Closing the rear of a servo motor's frame, this part seats the rear bearing, which locates the shaft, and carries the encoder. From the frame's rear face (z rearward, y up, mm): the frame is 58.8 square, its corners cut away beyond 19.2 both ways behind the mounting bolts, and has a 55 bore, M3 threads at (26.5, −16.4) and a 2 mm dowel at (27.1, 11.9); the bearing, 28x8, ends at z 1.5, and a 16 hub turns behind it; potting with a 37 bore fills the frame up to z −3.3, and the rotor turns inside it up to z −12. At z 3 sit an encoder carrier, 45.6 across, with M2 screws at radius 19 (30°, 150°, 270° from +x), and a cover with a 52 bore, whose M2.5 screws pass through to the frame at (26.5, 16.4); M3 and M2.5 patterns repeat every 90°. The bearing brings 149 N radially and 148 N rearward, and may have no play in its seat when pulled forward; both joints must keep out water jets, on 100,000 motors a year.

Bearing, encoder and two sealed joints share one axis, so the bracket is one die casting in aluminium A380, turned on both sides.

A 3 mm plate carries a boss of 34.4 mm, which reaches forward inside the potting's 37 mm bore and so takes no extra length. A 1.5 mm lip behind the bearing bears the thrust: 148 N over π x 28 x 1.5 mm² is about 1 MPa. Its 18 mm hole clears the hub by 1 mm.

A plain circlip would need clearance. The groove here has a flank of 15°, so a bevelled one wedges the outer ring against the lip.

The front spigot is 54.97 mm, 0.03 mm under the frame's bore. It has a groove for a 1 mm O-ring, the rear spigot one for a 1.5 mm O-ring, each squeezed by 20 %. A 46 mm register leaves the carrier 0.2 mm all round. Three bosses deepen the plate to 5.5 mm for the M2 threads.

The part in build123d (millimetres):

```python
"""Rear bracket. z runs rearward from the motor's mounting face, so the frame's rear face, the brief's z 0, lies at z = 50."""

import functools
import math
from build123d import *

FRAME_END = 50
RELIEF_R = 5.7
SCREW_FAR, SCREW_NEAR = 26.5, 16.4
BRACKET_SCREWS = [(-SCREW_FAR, SCREW_NEAR), (-SCREW_NEAR, -SCREW_FAR), (SCREW_FAR, -SCREW_NEAR), (SCREW_NEAR, SCREW_FAR)]
THIN_EARS = [(-SCREW_NEAR, SCREW_FAR), (SCREW_NEAR, -SCREW_FAR)]
THICK_EARS = [(-SCREW_FAR, -SCREW_NEAR), (SCREW_FAR, SCREW_NEAR)]
DOWEL_AT = (27.1, 11.9)
DOWEL_SLIP = 2.1
REAR_BEARING, REAR_BEARING_Z = (12, 28, 8, 17.1), 43.5  # 6001, clamped on both rings
REAR_BEARING_END = REAR_BEARING_Z + REAR_BEARING[2]
BORE_CLIP_T = 1.2
BORE_CLIP_BEVEL = 15
BORE_CLIP_GROOVE = 30.2
BORE_CLIP_Z, BORE_CLIP_RELIEF = REAR_BEARING_Z - BORE_CLIP_T, 0.2  # the groove runs on under the bearing, so the clip bears on the ring alone
BRACKET_T, BRACKET_HALF, BRACKET_LOBE, BRACKET_LOBE_R = 3, 29.35, 19.1, 2.8
BRACKET_END, BRACKET_DRAFT = FRAME_END + BRACKET_T, 2
SPIGOT_H, FRONT_SPIGOT_D, FRONT_SPIGOT_BORE = 3, 54.97, 49.6
REAR_SPIGOT_D, REAR_SPIGOT_BORE = 51.8, 46
FRONT_GROOVE_D = 53.4
FRONT_GROOVE_Z = 47.9
FRONT_GROOVE_W = 1.3
REAR_GROOVE_D = 49.6
REAR_GROOVE_Z = 53.4
REAR_GROOVE_W = 2
REAR_BOSS_D, REAR_BOSS_START, LIP_HOLE_D = 34.4, 40.2, 18
ENCODER_BOSS_D, ENCODER_BOSS_START, REAR_RIB_W = 5, 47.5, 2.2
BOARD_SCREW_R, BOARD_SCREW_TURN = 19, 30
BOARD_SCREWS = [tuple(place.position)[:2] for place in PolarLocations(BOARD_SCREW_R, 3, BOARD_SCREW_TURN).local_locations]


def tan(degrees):
    return math.tan(math.radians(degrees))


def outline(points, plane=Plane.XY):
    """A closed outline through (x, y); a third number rounds that corner."""
    with BuildSketch(plane) as sketch:
        with BuildLine():
            Polyline(*[p[:2] for p in points], close=True)
        make_face()
        for x, y, radius in [p for p in points if len(p) > 2]:
            fillet(sketch.vertices().sort_by_distance((x, y))[0], radius)
    return sketch.sketch


def half_section(points):
    """The outline (radius, z) of a round feature."""
    return outline(points, Plane.XZ)


def mirrored(points):
    """The right half of an outline, followed by its left half."""
    return [*points, *[(-p[0], *p[1:]) for p in points[::-1]]]


def lobed(start, end, half, lobe, lobe_r, lean):
    """A length of the motor's section: a square whose corners are relieved behind the motor's mounting bolts."""
    corner, turns = [(half, lobe, lobe_r), (lobe, lobe, RELIEF_R), (lobe, half, lobe_r)], [(1, 0), (0, 1), (-1, 0), (0, -1)]
    with BuildPart() as block:
        extrude(outline([(x * c - y * s, x * s + y * c, r) for c, s in turns for x, y, r in corner], Plane.XY.offset(start)), amount=end - start, dir=(0, 0, 1))
        draft(block.faces().sort_by(Axis.Z)[1:-1], Plane.XY.offset(start), lean)
    return block.part


BRACKET_ROOM = [(REAR_BOSS_D / 2, REAR_BOSS_START), (REAR_BOSS_D / 2 + 0.5, FRAME_END, 1), (FRONT_SPIGOT_BORE / 2 - 0.3, FRAME_END, 1),
                (FRONT_SPIGOT_BORE / 2, FRAME_END - SPIGOT_H)]


@functools.cache
def encoder_bosses():
    """Bosses for the encoder's screws, and the ribs that stiffen the plate"""
    def side(half):
        return [(half + 0.9, FRAME_END + 0.5), (half + 0.9, FRAME_END), (half, FRAME_END, 0.7), (half - 0.15, ENCODER_BOSS_START, 0.4)]

    with BuildPart() as boss:
        revolve(half_section([(0, FRAME_END + 0.5), *side(ENCODER_BOSS_D / 2), (0, ENCODER_BOSS_START)]), Axis.Z)
        extrude(outline(mirrored(side(REAR_RIB_W / 2)), Plane.YZ.offset(REAR_BOSS_D / 2 - 0.6 - BOARD_SCREW_R)),
                amount=(FRONT_SPIGOT_BORE - REAR_BOSS_D) / 2 + 1.6, dir=(1, 0, 0))
    with BuildPart() as bosses:
        with PolarLocations(BOARD_SCREW_R, 3, BOARD_SCREW_TURN):
            add(boss.part)
    return bosses.part


seat, clip, lip = REAR_BEARING[1] / 2, BORE_CLIP_GROOVE / 2, LIP_HOLE_D / 2
front, rear, register = FRONT_SPIGOT_D / 2, REAR_SPIGOT_D / 2, REAR_SPIGOT_BORE / 2
start, end = FRAME_END - SPIGOT_H, BRACKET_END + SPIGOT_H
with BuildPart() as bracket:
    add(lobed(FRAME_END, BRACKET_END, BRACKET_HALF, BRACKET_LOBE, BRACKET_LOBE_R, BRACKET_DRAFT))
    revolve(half_section([
        (0, REAR_BOSS_START), *BRACKET_ROOM, (front - 0.3, start), (front, start + 0.3),
        (front, FRONT_GROOVE_Z), (FRONT_GROOVE_D / 2, FRONT_GROOVE_Z), (FRONT_GROOVE_D / 2, FRONT_GROOVE_Z + FRONT_GROOVE_W),
        (front, FRONT_GROOVE_Z + FRONT_GROOVE_W), (front, BRACKET_END), (rear, BRACKET_END),
        (rear, REAR_GROOVE_Z), (REAR_GROOVE_D / 2, REAR_GROOVE_Z), (REAR_GROOVE_D / 2, REAR_GROOVE_Z + REAR_GROOVE_W), (rear, REAR_GROOVE_Z + REAR_GROOVE_W),
        (rear, end - 0.3), (rear - 0.3, end), (register + 0.3, end), (register, end - 0.3), (register, BRACKET_END), (0, BRACKET_END)]), Axis.Z)
    add(encoder_bosses())
    revolve(half_section([
        (0, REAR_BOSS_START), (seat + 0.4, REAR_BOSS_START), (seat, REAR_BOSS_START + 0.4),
        (seat, BORE_CLIP_Z), (clip, BORE_CLIP_Z + (clip - seat) * tan(BORE_CLIP_BEVEL)),
        (clip, REAR_BEARING_Z + BORE_CLIP_RELIEF), (seat, REAR_BEARING_Z + BORE_CLIP_RELIEF),
        (seat, REAR_BEARING_END), (lip, REAR_BEARING_END), (lip, BRACKET_END), (0, BRACKET_END)]), Axis.Z, mode=Mode.SUBTRACT)
    with BuildSketch(Plane.XY.offset(BRACKET_END)):
        for spots, size in ((BRACKET_SCREWS, 3.2), (THIN_EARS + THICK_EARS, 2.7), (BOARD_SCREWS, 2), ([DOWEL_AT], DOWEL_SLIP)):
            with Locations(*spots):
                Circle(size / 2)
    extrude(amount=ENCODER_BOSS_START - BRACKET_END, mode=Mode.SUBTRACT)

result = bracket.part
```
